An epoxy rod lifts the moving contact of a 24 kV interrupter. Its upper end needs a metal piece, cast into the resin, that screws into the contact's stem.

Datum: the face under a conical washer with 13 mm bore, 3.7 mm high as fitted. Above the washer lies a copper clamp with a 12.5 mm hole, 7 mm thick there. The stem's M12 thread begins 11.2 mm above the datum and is 22 mm long. The joint is tightened to 9 kN.

The rod's top face lies 48.3 mm below the datum, and its shank is 32 mm thick. An earthed steel cup in the same rod begins 186 mm below the datum. The piece is live, so leave 55 mm of resin above that cup. It pushes with 2 kN on closing and pulls on opening. We make 1,800 a year.

Turned from C45 bar and zinc plated, the stud is one round piece with a job for each length.

The M12 end stands 30 mm above the shoulder, so nearly 19 mm enter the stem's thread, about 1.5 diameters. At 9 kN the thread carries 107 MPa. The first 7 mm stay plain, inside the washer and the lower part of the clamp. The shoulder is 18 mm across and so takes the edge of the washer's 13 mm bore.

Below it the stud narrows to 14 mm, then widens to 20 mm inside the resin. That cone keys it against the pull of opening, and a knurl rolled on the thick part resists the tightening torque. Around the 20 mm there are still 6 mm of resin.

It ends 124 mm below the shoulder, 62 mm from the earthed cup. The end is rounded to 8 mm radius, since a sharp live edge would concentrate the field there.

The model, in CadQuery:

```python
"""Rod stud; z = 0 is the face under the washer.

The thread is drawn plain, and so is the knurl, which runs from z = -112 to -84.
"""

import cadquery as cq

STUD_D = 20
STUD_SHOULDER = -62
STUD_THREAD = (7, 30)

stud = (
    cq.Workplane("XZ")
    .moveTo(0, -124)
    .lineTo(STUD_D / 2 - 8, -124)
    .tangentArcPoint((STUD_D / 2, -124 + 8), relative=False)
    .lineTo(STUD_D / 2, STUD_SHOULDER)
    .lineTo(7, -55)
    .lineTo(7, -12)
    .lineTo(9, -7)
    .lineTo(9, 0)
    .lineTo(6, 0)
    .lineTo(6, STUD_THREAD[1] - 1)
    .lineTo(5, STUD_THREAD[1])
    .lineTo(0, STUD_THREAD[1])
    .close()
    .revolve(360, (0, 0, 0), (0, 1, 0))
)

result = stud
```
